A toy puppy's eyes should look dark and glossy when it is off, and glow amber when a lamp behind them is lit. This is the visible front of one eye. Its datum is the flat ledge in the face on which it rests, square to the eye's axis. The ledge lies between 18.6 and 19.9 mm in diameter, and the recess above it flares outward at 35°. Below, a white reflector ends level with the ledge, with a rim from 15.7 to 17.7 mm in diameter, and nothing may stand into its opening. In front, keep within 4 mm of the ledge, so that the brow shields the eye in a fall. Children poke it, and it must not crack into sharp pieces. Each toy has two, so 400,000 are made a year.

Glow and toughness point to smoked polycarbonate: dark enough to hide the reflector by day, clear enough for a small lamp, and much harder to crack than acrylic.

The lens is 19.8 mm across, 0.05 mm clear of the recess all round but at the gate. It is a shallow dome, 2.8 mm high over the ledge and about 1.4 mm thick at the middle. The inside is domed too: a solid lens would be twice as thick at the middle as it is now, and would sink there and cool slowly.

A flat foot from 17.0 to 19.8 mm rests on the ledge, where it is cemented, and its inner part overlaps the outer part of the reflector's rim, so no light leaks round the edge. The mould parts on the foot's plane. The gate is on the lens's edge, down in the recess, where its mark cannot be seen. On a plain round edge the gate's stub, trimmed to 0.2 mm, would be 0.15 mm too long for the 0.05 mm of room, and would hold the lens off its ledge. So the edge has a flat at the gate, 0.3 mm deep and 4.8 mm wide: the stub of a gate 2 mm wide stays inside the lens's round outline, and the foot still covers the ledge there by 0.3 mm.

The model, in build123d:

```python
"""Eye lens."""

from build123d import *

EYE_D = 19.8
EYE_DOME = 2.3
GATE_FLAT = 0.3  # depth of the flat at the gate, whose stub is trimmed to 0.2

edge, wall, radius = 0.5, 1.4, EYE_D / 2
with BuildPart() as lens:
    with BuildSketch(Plane.XZ):
        with BuildLine():
            Polyline((radius - wall, 0), (radius, 0), (radius, edge + 0.2))
            TangentArc((0, edge + EYE_DOME), (radius, edge + 0.2), tangent=(1, 0))
            Line((0, edge + EYE_DOME), (0, edge + EYE_DOME - wall))
            TangentArc((0, edge + EYE_DOME - wall), (radius - wall, 0), tangent=(1, 0))
        make_face()
    revolve(axis=Axis.Z)
    with Locations((radius - GATE_FLAT, 0, 0)):  # the flat keeps the gate's stub clear of the recess
        Box(1, EYE_D, 3, align=(Align.MIN, Align.CENTER, Align.CENTER), mode=Mode.SUBTRACT)

result = lens.part
```
